A 35 mm cable bundle lies in a flat coil on the floor of a robot's base. It winds and unwinds by 175° each way as the robot swings, all day long. The floor is a coated steel cover, which would wear the bundle's sleeve. Give the coil something better to slide on.

The cover is 466 mm across, has eight M5 screws on a 448 mm circle, 45° apart, and a 6 mm drain hole 200 mm from the centre, midway between two screws. A ring gasket, 428 mm inside, presses on the rim from above. The coil keeps within about 180 mm of the centre. The drain must go on working. Dry running, 0 to 45 °C, a few kilograms of load; 300 a year.

What matters is low friction without grease, on a surface that does not roughen the sleeve. Acetal sheet does that, and it is laser-cut to shape in one step.

I make it a full disc of 466 mm, the same size as the cover. Its rim is then clamped between gasket and cover by the screws that are there anyway, and the coil finds no edge to catch on anywhere in its travel.

Two millimetres are enough, because the steel behind carries the load.

The screw holes are 6.5 mm for M5, so the sheet can be laid in by hand without binding on the screws. The drain hole is 8 mm over the cover's 6 mm, so a small offset never closes it.

The part in OpenSCAD (millimetres):

```openscad
// Glide sheet. The trunk's coil slides on it as the waist turns.

$fn = 96;

BASE_COVER_D = 466;
BASE_DRAIN = [0, -200];
GLIDE_THICK = 2;
CLEARANCE_5 = 5.5;
BASE_COVER_HOLES_D = 448;
BASE_COVER_HOLES = 8;

module ring(circle, count, start = 0) {
    for (k = [0 : count - 1])
        rotate([0, 0, start + 360 * k / count])
            translate([circle / 2, 0])
                children();
}

module glide_outline() {
    difference() {
        circle(d = BASE_COVER_D, $fn = 360);
        translate(BASE_DRAIN)
            circle(d = 8);
        ring(BASE_COVER_HOLES_D, BASE_COVER_HOLES, 22.5)
            circle(d = CLEARANCE_5 + 1);
    }
}

linear_extrude(height = GLIDE_THICK)
    glide_outline();
```
